- Turns with a hinge of a worn measuring linkage and drives the sensor beside it. It serves the head's nod and both shoulder shrugs.
- Hinge stub: 6.32 mm across and 12 long, rising from a 14 mm head. Its outer 6 mm have a flat, 2.35 from the axis.
- Mating gear: 20 teeth, module 1, 20° pressure angle, its axis 36 mm from the stub's.
- The hinge moves up to 45° either side of the middle; the sensor has 150°.
- Lost motion at the hinge: no more than 0.3°. The pair must never bind.
- Load: only the sensor's drag, about 1 N at the teeth. It runs dry, close to clothing.
- Six a year.

The centre distance settles the teeth: 2 × 36 − 20 = 52. The sensor then turns 45 × 52/20 = 117°, inside its 150.

Acetal runs dry against the small gear, is light, and carries 1 N on a 6 mm face with ease. Each tooth is thinned by 0.04 mm, half of the pair's 0.08 mm backlash. At the 26 mm pitch radius that is 0.08/26 rad = 0.18° at the hinge.

The hub is 6 mm long, so face and hub together use the whole 12 mm stub, and the M3 set screw lands on the flat. A thread in acetal needs length, so the hub is 21 mm across: 7.3 mm of wall for the screw. The bore is reamed to 6.35 for the 6.32 stub.

The blank is turned and its teeth are hobbed. Six a year don't justify a mould.

CAD program (CadQuery, mm):

```python
"""Large wheel."""

import math
import cadquery as cq

LEAD_IN = 0.3
SHAFT_D = 6.35
MODULE, GEAR_FACE, HUB_L = 1, 6, 6
BACKLASH = 0.08  # of a pair in mesh
TEETH = 52
WHEEL_HUB_D = 21
SET_SCREW_D = 3


def polar(radius, angle):
    return radius * math.cos(math.radians(angle)), radius * math.sin(math.radians(angle))


def gear_outline(teeth):
    """Involute teeth of 20 degrees, one of them on +x."""
    pitch = MODULE * teeth / 2
    base, root, tip = pitch * math.cos(math.radians(20)), pitch - 1.25 * MODULE, pitch + MODULE
    thinning = BACKLASH / 2  # each gear of a pair gives half of its backlash

    def half(radius):
        roll = math.acos(min(1, base / radius))
        return math.degrees((math.pi * MODULE / 2 - thinning) / (2 * pitch) + math.tan(math.radians(20)) - math.radians(20) - math.tan(roll) + roll)

    radii = [root, *(max(base, root + 0.4) + (tip - max(base, root + 0.4)) * n / 3 for n in range(4))]
    step = 360 / teeth
    outline = cq.Workplane("XY").moveTo(*polar(root, -half(root)))
    for n in range(teeth):
        at = n * step
        rise, fall = ([polar(r, at + side * half(r)) for r in radii] for side in (-1, 1))
        outline = (
            outline.spline(rise[1:], includeCurrent=True)
            .threePointArc(polar(tip, at), fall[-1])
            .spline(fall[-2::-1], includeCurrent=True)
            .threePointArc(polar(root, at + step / 2), polar(root, at + step - half(root)))
        )
    return outline.close()


hub = cq.Workplane("XY").circle(WHEEL_HUB_D / 2).extrude(GEAR_FACE + HUB_L)
wheel = gear_outline(TEETH).extrude(GEAR_FACE).union(hub)

# A reamed seat with a lead-in at each mouth.
wheel = wheel.faces(">Z").workplane(origin=(0, 0, 0)).hole(SHAFT_D)
wheel = wheel.faces("<Z or >Z").edges(cq.selectors.RadiusNthSelector(0)).chamfer(LEAD_IN)

set_screw_hole = (
    cq.Workplane("YZ", origin=(0, 0, GEAR_FACE + HUB_L / 2))
    .circle(SET_SCREW_D / 2)
    .extrude(WHEEL_HUB_D / 2)
)

result = wheel.cut(set_screw_hole)
```
